Main frame of a small indoor robot, 200 a year. Sizes in mm from underside and mid-axle; nose -y, left +x.

- Motors: axis z 8.6, outer shoulders x ±69. Cans 27 long, 15.5 round, flats 12 apart above and below, each notched 4 x 2.4 x 1, 6 from the inner end.
- Deck: seats at z 14.8, 2.6 thread-forming screws (±59, ±11), locating hole and slot 3.4 wide at (±65, -11).
- Battery: 54 x 26 x 15 under the deck, centred at y -3, fitted from below, leads left. A 10 x 0.8 strap round pack and deck holds it up.
- Sensor bracket: legs 5.5 x 7 at (±7.25, -76), standing at z 5, each held by a 2.6 thread-forming screw from below. A 30 N rearward knock acts at z 39.5.
- Encoder boards, 14 high: M2.5 at (±55, 19.5, 12.5).
- Casters: M2 at (±41.2, -170.8), (±50.8, -161.2).
- Line sensor: M2 at (±33.5, -164); plug 28 x 2.5 upward at x -3, with a rib 1.2 wide that stands out 2 to the rear.

On 29 mm tyres the tail must clear a 20 degree ramp.

Motor pockets, battery bay and a long nose in one piece, at 200 a year, point to printing. PLA is stiff and cheap. It prints on the flat underside, so the nose bends along its layers.

The knock puts 1,120 N mm into the 3 mm plate behind the bracket, so a rim 3.5 mm wide rises to 5.6 mm there and holds the stress to about 23 MPa.

The pockets are 15.7 mm wide, open at the top and flat-floored, so each can drops in and, under the deck, cannot turn. A 0.8 mm lug enters its notch and stops it sliding out. Pegs of 3 mm locate the deck.

The battery passes through a 55 x 27.8 mm opening, with a notch on the left for its leads. Guards 10 mm high keep it off the motors' ends.

Posts behind the housings carry the encoder boards on ledges. Their feet are cut back, so the tail clears 24 degrees.

The model, in CadQuery:

```python
"""Chassis. The bridge is the deck, the ring is the sensor bracket and the array is the line sensor."""

import math
import cadquery as cq

PLATE_T = 3
BEAM_L, BEAM_W = 138, 27.5
HOUSING_L = 20
WAIST_X, WAIST_Y = 14.5, -48.5
NOSE_W = 20
RIM_W, RIM_H = 3.5, 5.6
FOOT_L, RAMP_L = 13, 3
BAR_L, BAR_FRONT, BAR_REAR = 110, -175, -155.5
BAR_STEP, BAR_STEP_X = 3.5, 26
BAR_FRONT_CHAMFER, BAR_REAR_CHAMFER = 5, 3
SLOT_L, SLOT_W, SLOT_Y = 29, 4.4, -164.2
LEAD_IN = 0.5
M2_CLEAR = 2.4
SCREW_PILOT = 2.1
SCREW_CLEAR = 3
COVER_SCREW_X, COVER_SCREW_Y = 59, 11
PILOT_DEPTH = 9.5
INSERT_HOLE = 3.5
INSERT_DEPTH = 4.6
INSERT_LEAD_IN = 0.3
PEG_X = 65
PEG_D = 3
PEG_H = 2
PRINT_PLAY = 0.4
POST_W, POST_H = 7, 16
HEEL_L, HEEL_H = 5.5, 4.4  # the posts' feet are cut back to clear a ramp of 24 degrees
CAN_D, CAN_FLATS, CAN_L, CAN_PLAY = 15.5, 12, 27, 0.2
CAN_NOTCH_AT, CAN_NOTCH_L, CAN_NOTCH_W, CAN_NOTCH_DEPTH = 6, 2.4, 4, 1  # in each flat, where the magnets' stop is lanced; from the end cap
AXLE_Z = 8.6
CAN_GAP = 0.2  # the bridge seats on the housings' walls, clear of the cans
BRIDGE_Z = AXLE_Z + CAN_FLATS / 2 + CAN_GAP
HOUSING_H = BRIDGE_Z
RING_Y = -76
RING_T = 7
LEG_W = 5.5
LEG_SEAT = 0.6  # the legs are let into their feet and screwed from below
CASTER_X = 46
CASTER_Y = -166
CASTER_TURN = 45
CASTER_HOLES = 13.5
ARRAY_Y = -164
ARRAY_HOLES = 67
ARRAY_PLUG_X = -3
PCB_T = 1.6
GRID = 2.54
KEY_W, KEY_OUT = 1.2, 2  # a plug's rib, which runs in a slot of its header
ENCODER_X, ENCODER_Y, ENCODER_Z = 55, 19.5, 12.5
ENCODER_W = 14
BATTERY_L = 54
BATTERY_W = 26
BATTERY_Y = -3
BATTERY_FRONT = BATTERY_Y - BATTERY_W / 2
BATTERY_REAR = BATTERY_Y + BATTERY_W / 2
BAY_PLAY, THUMB_W = 0.5, 40
STOP_L, STOP_T, STOP_H, GUARD_FRONT, GUARD_H = 20, 2, 8, -7, 10
PACK_LEADS_Y = -0.5
LEAD_WAY_W = 7
LEAD_WAY_DEPTH = 3
STRAP_T = 0.8
UP = (True, True, False)
SIDES = (1, -1)


def row(ways, pitch=GRID):
    return [(k - (ways - 1) / 2) * pitch for k in range(ways)]


COVER_SCREWS = [(s * COVER_SCREW_X, t * COVER_SCREW_Y) for s in SIDES for t in SIDES]
PEGS = [(s * PEG_X, -COVER_SCREW_Y) for s in SIDES]
CASTER_SCREWS = [(s * (CASTER_X + r * math.cos(math.radians(CASTER_TURN))), CASTER_Y + r * math.sin(math.radians(CASTER_TURN))) for s in SIDES for r in row(2, CASTER_HOLES)]
ARRAY_SCREWS = [(s * ARRAY_HOLES / 2, ARRAY_Y) for s in SIDES]
LEG_X = (NOSE_W - LEG_W) / 2
RING_SCREWS = [(s * LEG_X, RING_Y) for s in SIDES]


def insert_hole():
    """The hole for a heat-set insert, with its lead-in; the mouth lies at z = 0."""
    r = INSERT_HOLE / 2
    return (
        cq.Workplane("XZ")
        .polyline([(0, 0), (r + INSERT_LEAD_IN, 0), (r, -INSERT_LEAD_IN), (r, -INSERT_DEPTH), (0, -INSERT_DEPTH)])
        .close()
        .revolve(360, (0, 0, 0), (0, 1, 0))
    )


end, inner, edge, nose, bar = BEAM_L / 2, BEAM_L / 2 - HOUSING_L, BEAM_W / 2, NOSE_W / 2, BAR_L / 2
foot_rear, foot_front = RING_Y + FOOT_L / 2, RING_Y - FOOT_L / 2
bay_side, bay_front, bay_rear = BATTERY_L / 2 + BAY_PLAY, BATTERY_FRONT - STRAP_T - BAY_PLAY, BATTERY_REAR + BAY_PLAY

# Base plate: beam, wedge, nose and crossbar
chassis = (
    cq.Workplane("XY")
    .polyline([
        (0, edge), (0, BAR_FRONT), (bar - BAR_FRONT_CHAMFER, BAR_FRONT), (bar, BAR_FRONT + BAR_FRONT_CHAMFER),
        (bar, BAR_REAR - BAR_REAR_CHAMFER), (bar - BAR_REAR_CHAMFER, BAR_REAR), (BAR_STEP_X + BAR_STEP, BAR_REAR),
        (BAR_STEP_X, BAR_REAR + BAR_STEP), (nose, BAR_REAR + BAR_STEP), (nose, RING_Y), (WAIST_X, WAIST_Y),
        (inner, -edge), (end, -edge), (end, edge),
    ])
    .close()
    .extrude(PLATE_T)
)

# Rim along the wedge, ending in the ring's foot and a ramp
slant = RIM_W * math.sqrt(2)
rim = (
    cq.Workplane("XY")
    .polyline([
        (inner, -edge), (inner, slant - edge), (WAIST_X - RIM_W, WAIST_Y + slant - RIM_W),
        (nose - RIM_W, RING_Y), (nose, RING_Y), (WAIST_X, WAIST_Y),
    ])
    .close()
    .extrude(RIM_H)
)
foot = (
    cq.Workplane("YZ", origin=(nose - LEG_W, 0, 0))
    .polyline([(foot_rear, PLATE_T), (foot_rear, RIM_H), (foot_front, RIM_H), (foot_front - RAMP_L, PLATE_T)])
    .close()
    .extrude(LEG_W)
)
leg_seat = cq.Workplane("XY", origin=(*RING_SCREWS[0], RIM_H))
chassis = (
    chassis.union(rim)
    .union(foot)
    .cut(leg_seat.rect(NOSE_W, RING_T + PRINT_PLAY).extrude(-LEG_SEAT))
    .cut(leg_seat.circle(SCREW_CLEAR / 2).extrude(-RIM_H))
)

# Motor housing; the bridge seats on its walls
pocket, floor = (CAN_D + CAN_PLAY) / 2, AXLE_Z - CAN_FLATS / 2
housing = cq.Workplane("XY", origin=(end - HOUSING_L / 2, 0, 0)).box(HOUSING_L, BEAM_W, HOUSING_H, centered=UP)
can = (
    cq.Workplane("YZ", origin=(end, 0, 0))
    .moveTo(-pocket, AXLE_Z)
    .threePointArc((0, AXLE_Z - pocket), (pocket, AXLE_Z))
    .lineTo(pocket, HOUSING_H - LEAD_IN)
    .lineTo(pocket + LEAD_IN, HOUSING_H)
    .lineTo(-pocket - LEAD_IN, HOUSING_H)
    .lineTo(-pocket, HOUSING_H - LEAD_IN)
    .close()
    .extrude(-CAN_L - LEAD_IN)
    .intersect(cq.Workplane("XY", origin=(0, 0, floor)).box(2 * BEAM_L, BEAM_W, HOUSING_H, centered=UP))
)
# A lug stands in the can's notch, so that the motor cannot walk outward
lug = (
    cq.Workplane("XY", origin=(end - CAN_L + CAN_NOTCH_AT, 0, floor))
    .box(CAN_NOTCH_L - PRINT_PLAY, CAN_NOTCH_W - PRINT_PLAY, CAN_NOTCH_DEPTH - CAN_GAP, centered=UP)
)
peg = (
    cq.Workplane("XY", origin=(*PEGS[0], HOUSING_H))
    .circle(PEG_D / 2)
    .extrude(PEG_H)
    .faces(">Z")
    .chamfer(LEAD_IN)
)
chassis = chassis.union(housing).cut(can).union(lug).union(peg)

# Post for the encoder module: a ledge keeps the module level, and the top clears the bridge's edge
ledge, back = ENCODER_Z - ENCODER_W / 2 - PRINT_PLAY / 2, edge + PRINT_PLAY
post = (
    cq.Workplane("YZ", origin=(ENCODER_X, 0, 0))
    .polyline([
        (edge, 0), (ENCODER_Y + PCB_T - HEEL_L, 0), (ENCODER_Y + PCB_T, HEEL_H), (ENCODER_Y + PCB_T, ledge), (ENCODER_Y, ledge), (ENCODER_Y, POST_H),
        (back + LEAD_IN, POST_H), (back, POST_H - LEAD_IN), (back, HOUSING_H), (edge, HOUSING_H),
    ])
    .close()
    .extrude(POST_W / 2, both=True)
)
insert_seat = insert_hole().rotate((0, 0, 0), (1, 0, 0), -90).translate((ENCODER_X, ENCODER_Y, ENCODER_Z))
chassis = chassis.union(post).cut(insert_seat)

# Battery bay: a guard keeps the pack off the motor's tags, and turns in behind it as its rear stop
guard = (
    cq.Workplane("XY")
    .polyline([
        (THUMB_W / 2, bay_rear), (bay_side, bay_rear), (bay_side, GUARD_FRONT),
        (bay_side + STOP_T, GUARD_FRONT), (bay_side + STOP_T, edge), (THUMB_W / 2, edge),
    ])
    .close()
    .extrude(GUARD_H)
)
# The opening for the pack, with its lead-in, is open to the rear for a thumb and the strap
opening = (
    cq.Workplane("XY")
    .polyline([(0, bay_front), (bay_side, bay_front), (bay_side, bay_rear), (THUMB_W / 2, bay_rear), (THUMB_W / 2, edge), (0, edge)])
    .close()
    .extrude(PLATE_T)
)
mouth = cq.selectors.BoxSelector((0.1, bay_front - 0.1, -0.1), (bay_side + 0.1, bay_rear + 0.1, 0.1))
chassis = chassis.union(guard).cut(opening).edges(mouth).chamfer(LEAD_IN)

chassis = chassis.union(chassis.mirror("YZ"))
chassis = chassis.cut(
    cq.Workplane("XY", origin=(0, 0, HOUSING_H)).pushPoints(COVER_SCREWS).circle(SCREW_PILOT / 2).extrude(-PILOT_DEPTH)
)

# A way through the plate and the left guard, with its lead-in, lets the pack's main leads pass as it goes in and out
lead_way = cq.Workplane("XY", origin=(bay_side, PACK_LEADS_Y, 0))
chassis = chassis.cut(lead_way.rect(2 * LEAD_WAY_DEPTH, LEAD_WAY_W).extrude(GUARD_H)).cut(
    lead_way.rect(2 * (LEAD_WAY_DEPTH + LEAD_IN), LEAD_WAY_W + 2 * LEAD_IN).extrude(LEAD_IN, taper=45)
)

# Front stop for the pack
chassis = chassis.union(
    cq.Workplane("XY", origin=(0, bay_front - STOP_T / 2, PLATE_T)).box(STOP_L, STOP_T, STOP_H - PLATE_T, centered=UP)
)

# Crossbar: screw holes, and the slot for the array's plug, whose rib passes only at the keyway in its rear edge
key_l = GRID / 2 + KEY_OUT + PRINT_PLAY
chassis = (
    chassis.cut(cq.Workplane("XY").pushPoints(CASTER_SCREWS + ARRAY_SCREWS).circle(M2_CLEAR / 2).extrude(PLATE_T))
    .cut(cq.Workplane("XY").center(ARRAY_PLUG_X, SLOT_Y).rect(SLOT_L, SLOT_W).extrude(PLATE_T))
    .cut(cq.Workplane("XY").center(ARRAY_PLUG_X, ARRAY_Y + key_l / 2).rect(KEY_W + 2 * PRINT_PLAY, key_l).extrude(PLATE_T))
)

result = chassis
```
